The battery lid of a drone closes onto a sliding latch at the body's rim. Design the slider. Datum: the tip of its nose when shut, at the height of the lid hook's top; distances run outward and up.

- The hook lies under the nose from 0 to 3 outward. As the lid shuts, the hook's ramp pushes the slider back.
- Travel is 4 outward, in a channel 27.5 wide. A pocket in the channel's floor, from 8 to 15 outward and 6 deep, is there to stop it both ways.
- A spring, 4.5 across and 2.9 below the datum, pushes inward from 11 outward.
- Above it: the hatch's lip at 3.4, up to 8 outward; beyond that the rim's sheet at 6.4.
- A slot in the rim, 30 wide, runs from 24.5 to 36.5 outward. The lid's edge is at 21.8 outward, 11.4 up.
- The lid pulls up with up to 22 N. Fingers may be wet or gloved.
- 200 a year, used outdoors.

Everything the slider does happens in side view, so it is one profile, 27 wide, milled from 6061-T6 in two set-ups. That leaves 0.25 on each side in the channel.

The nose is 3 thick, to pass 0.4 under the hatch's lip, and has a 2 x 2 bevel on top. The hook overlaps it by 3, and the full 4 mm of travel frees it with 1 to spare. From 8 outward the bar thickens to 6.2, just under the rim's sheet, which keeps it from tipping.

A lug 3 thick and 5.5 deep hangs in the pocket. It takes the spring on its outer face, and its two faces stop the travel: 7 less 3 leaves 4.

The thumb tab is 4 thick and rises through the slot to 9 above the lid's edge, enough for a gloved finger. Two small grooves across its top give grip.

The part in build123d (millimetres):

```python
"""Latch."""

from build123d import *

LATCH_W, LATCH_TAB_Y, LATCH_TAB_T, LATCH_TOP, LATCH_GROOVES, LATCH_GROOVE = 27, 168, 4, 450, (1.2, 2.8), 0.55
LATCH_NOSE_Y = 143
LATCH_LUG_Y = 151
LATCH_Z = 429.6
LATCH_T = 3
LATCH_BAR_T = 6.2
LATCH_LUG_T = 3
LATCH_LUG_H = 5.5
CUT = Mode.SUBTRACT

tab, lug, top = LATCH_NOSE_Y - LATCH_TAB_Y, LATCH_NOSE_Y - LATCH_LUG_Y, LATCH_TOP - LATCH_Z
with BuildPart() as latch:
    with BuildSketch(Plane.YZ):
        Polygon((0, 0), (0, 1), (-2, LATCH_T), (lug, LATCH_T), (lug, LATCH_BAR_T), (tab, LATCH_BAR_T), (tab, top), (tab - LATCH_TAB_T, top), (tab - LATCH_TAB_T, 0),
                (lug - LATCH_LUG_T, 0), (lug - LATCH_LUG_T, -LATCH_LUG_H), (lug, -LATCH_LUG_H), (lug, 0), align=None)
        with Locations([(tab - y, top) for y in LATCH_GROOVES]):  # grip for a wet or gloved finger
            RegularPolygon(LATCH_GROOVE, 4, mode=CUT)
    extrude(amount=LATCH_W / 2, both=True)

result = latch.part
```
